- Upper part of a single-use cell culture chip with two separate flow paths; 20,000 a year.
- Datum: centre of the underside, x across, y along.
- A clear film, 24 × 71 × 0.19 mm, closes the underside; cells grow on it.
- Holder takes 75–76.2 × 25–26 mm; height limit 11.8 mm.
- Upright ports at x ±6.5, y ±21.5: 1/4-28 UNF, flat floor 7 mm down, 5.2 mm ferrule, 1.59 mm tube, 6 turns, 200 N mm. Pipette tips (0.9 mm) use them too.
- Each path: 35 µl at most, 50 mm² of floor, 0.3–0.8 Pa shear with water at 1 ml/min, 345 mbar; within x ±6 for y ±12.5.
- Runs open at 10° tilt with 200 µl a path, without drying out; fittings enter without air or spills.
- Gloved pinch across the ends: 50 N, 6.8 mm up.
- Clear, weakly fluorescent, wiped with ethanol; ends distinguishable.

Threads, pockets and fine grooves in one clear piece at this volume mean injection moulding. COC fluoresces weakly and bears ethanol.

The grooves are 1.5 × 0.375 mm, for about 0.5 Pa. They run 9 mm apart to stay in the imaged strip, then bend out to the ports.

Each thread stops 0.5 mm above the floor, where a 5.5 mm bore centres the ferrule. The pinhole narrows from 1 to 0.8 mm and stops a tip short of the film.

A slot over a sill 4 mm high joins each port to a reservoir. The pool behind the sill keeps air out, and the reservoir takes what the fitting displaces. Separate water pockets slow drying.

Reservoir floors are cored to 1.5 mm, since 4.7 mm of solid resin would sink on the bond face.

Upright end tabs, 1.7 mm thick at the root, take the pinch at about 19 MPa. One clipped corner marks an end.

The model, in CadQuery:

```python
"""Body."""

import cadquery as cq

length, width, plate_t = 76, 25, 2.7
corner_clip = 2.5
step_l, step_h = 2, 0.8  # relief under each tab; the mould parts at its height
draft_angle = 1
root_r, rim_r = 0.5, 0.3
tab_t, tab_top, tab_corner_r = 1.7, 10.7, 1.5
tab_clip = 1.4  # the tab at the clipped corner stops this far from the long edge, and ends blunt
port_pitch_x, port_pitch_y = 13, 43
thread_d = 6.35
well_d, lead_in = 9.2, 0.5
well_depth, thread_depth = 7, 6.5  # the floor is the ferrule's seat; the thread runs nearly to it, so that only the ferrule stops the nut
bore_d, seat_r = 5.5, 0.15  # the thread's minor diameter, which centres the ferrule below the thread
pinhole_mouth_d, pinhole_throat_d = 1, 0.8  # leaves a land for the tube's end, and stops a pipette tip short of the film
block_w, block_start, block_end, block_r = 19.6, 20.8, 35.1, 1
blend_r = 2  # from a well into the block's side
pocket_end, pocket_r = 33.9, 1
medium_w, medium_l, medium_shoulder = 3.6, 8.8, 1.5
medium_depth, medium_floor_t = 5, 1.5  # the floor is cored from below, so that it doesn't sink on the bond face
water_w, water_l, water_shoulder, water_nose_w = 6.5, 11.8, 2.5, 3.5
slot_w = 2
slot_depth, sill_t = 3, 1.4  # the sill keeps the well full for a bubble-free connection while a pipette empties the reservoir
channel_w, channel_pitch, straight_l, bend_r = 1.5, 9, 33, 4
channel_h, channel_r = 0.375, 0.1
well_top = plate_t + well_depth
medium_floor = well_top - medium_depth
base_l = length - 2 * step_l
port_x, port_y = port_pitch_x / 2, port_pitch_y / 2
sill_end = port_y + thread_d / 2 + sill_t
ports = [(x, y) for x in (-port_x, port_x) for y in (-port_y, port_y)]
mouth_r = thread_d / 2 + lead_in


def flat_at(z):
    """Selects the edges or faces that lie flat at this height."""
    return cq.selectors.BoxSelector((-length, -length, z - 0.01), (length, length, z + 0.01), boundingbox=True)


def level(z):
    return cq.Workplane("XY", origin=(0, 0, z))


def pocket(side, depth):
    """The room of a reservoir, standing on its mouth; side: the corners of half its plan."""
    plan = (
        cq.Sketch()
        .polygon([*side, *[(-x, y) for x, y in reversed(side)], side[0]])
        .vertices(cq.selectors.BoxSelector((-width, port_y + 0.1, -1), (width, length, 1)))
        .fillet(pocket_r)
    )
    return level(0).placeSketch(plan).extrude(depth, taper=draft_angle)


def water_pocket():
    start = pocket_end - water_l
    side = [(water_nose_w / 2, start), (water_w / 2, start + water_shoulder), (water_w / 2, pocket_end)]
    return pocket(side, well_depth).edges(flat_at(well_depth)).fillet(root_r)


def medium_pocket():
    """A medium reservoir with the overflow slot from its well, which runs over a sill."""
    start = pocket_end - medium_l
    side = [(slot_w / 2, port_y), (slot_w / 2, start), (medium_w / 2, start + medium_shoulder), (medium_w / 2, pocket_end)]
    sill = level(slot_depth).rect(width, 2 * sill_end).extrude(medium_depth, taper=-draft_angle)
    return (
        pocket(side, medium_depth)
        .cut(sill)
        .edges(flat_at(medium_depth))
        .fillet(root_r)
        .edges(flat_at(slot_depth))
        .edges("|Y")
        .fillet(root_r)
    )


def floor_cores():
    """The hollows under the four medium reservoirs, outside the land that seals the channels."""
    plan = (
        cq.Sketch()
        .rarray(port_pitch_x, sill_end + pocket_end, 2, 2)
        .rect(medium_w, pocket_end - sill_end)
        .reset()
        .vertices()
        .fillet(pocket_r)
    )
    return (
        level(0)
        .placeSketch(plan)
        .extrude(medium_floor - medium_floor_t, taper=draft_angle)
        .faces(">Z")
        .edges()
        .fillet(root_r)
    )


# Plate with its clipped corner, drafted both ways from the parting
plate = cq.Sketch().rect(width, length).vertices("<X and <Y").chamfer(corner_clip).reset()
base = plate.copy().reset().rect(width, base_l, mode="i")
body = (
    level(step_h)
    .placeSketch(plate)
    .extrude(tab_top - step_h, taper=draft_angle)
    .union(level(step_h).placeSketch(base).extrude(-step_h, taper=draft_angle))
    .edges("|X")
    .edges(cq.selectors.BoxSelector((-width, -base_l / 2 - 0.1, step_h - 0.01), (width, base_l / 2 + 0.1, step_h + 0.01)))
    .fillet(root_r)
)

# A grip tab stays standing at each end
body = (
    body.cut(level(plate_t).rect(2 * width, length - 2 * tab_t).extrude(tab_top, taper=-draft_angle))
    .cut(level(plate_t).center(-width / 2, -length / 2).rect(2 * tab_clip, width).extrude(tab_top, taper=-draft_angle))
    .edges(flat_at(tab_top))
    .filter(lambda edge: abs(edge.Center().x) > width / 2 - tab_clip)
    .fillet(tab_corner_r)
)

# At each end two well bosses and their reservoir block
block_plan = (
    cq.Sketch()
    .push([(0, (block_start + block_end) / 2)])
    .rect(block_w, block_end - block_start)
    .reset()
    .push([(-port_x, port_y), (port_x, port_y)])
    .circle(well_d / 2)
    .reset()
    .clean()
    .vertices("<Y or >Y")
    .fillet(block_r)
    .reset()
    .vertices(cq.selectors.BoxSelector((-width, port_y + blend_r, -1), (width, sill_end, 1)))
    .fillet(blend_r)
    .reset()
)
block = level(plate_t).placeSketch(block_plan).extrude(well_depth, taper=draft_angle)
body = body.union(block).union(block.mirror("XZ")).edges(flat_at(well_top)).fillet(rim_r)
deck = body.faces(flat_at(plate_t)).val()
feet = [edge for foot in deck.innerWires() for edge in foot.Edges()]
tab_roots = body.newObject([deck.outerWire()]).edges("|X").vals()
body = body.newObject(feet + tab_roots).fillet(root_r)

# At each end two medium reservoirs, and between them one for water, with no way to a channel
medium = medium_pocket()
for room in (water_pocket(), medium.translate((-port_x, 0, 0)), medium.translate((port_x, 0, 0))):
    room = room.rotate((0, 0, 0), (1, 0, 0), 180).translate((0, 0, well_top))
    body = body.cut(room).cut(room.rotate((0, 0, 0), (0, 0, 1), 180))
tops = body.faces(flat_at(well_top)).vals()
body = body.newObject([edge for top in tops for mouth in top.innerWires() for edge in mouth.Edges()]).fillet(rim_r)
body = body.cut(floor_cores())

# Channel grooves in the underside
path = cq.Wire.makePolygon(
    [
        cq.Vector(port_x, -port_y, 0),
        cq.Vector(channel_pitch / 2, -straight_l / 2, 0),
        cq.Vector(channel_pitch / 2, straight_l / 2, 0),
        cq.Vector(port_x, port_y, 0),
    ]
).fillet(bend_r)
groove = level(0).newObject(path.offset2D(channel_w / 2)).toPending().extrude(channel_h, taper=draft_angle)
body = body.cut(groove).cut(groove.mirror("YZ")).edges(flat_at(channel_h)).fillet(channel_r)

# Well bores with their thread and lead-in, and the pinholes
bores = level(plate_t).pushPoints(ports).circle(bore_d / 2).extrude(well_depth).faces("<Z").edges().fillet(seat_r)
pinhole = cq.Solid.makeCone(pinhole_throat_d / 2, pinhole_mouth_d / 2, plate_t - channel_h)
pinholes = level(channel_h).pushPoints(ports).eachpoint(lambda loc: pinhole.moved(loc), True)
body = (
    body.cut(bores)
    .copyWorkplane(level(well_top))
    .pushPoints(ports)
    .cskHole(thread_d, 2 * mouth_r, 90, thread_depth)
    .cut(pinholes)
)

result = body
```
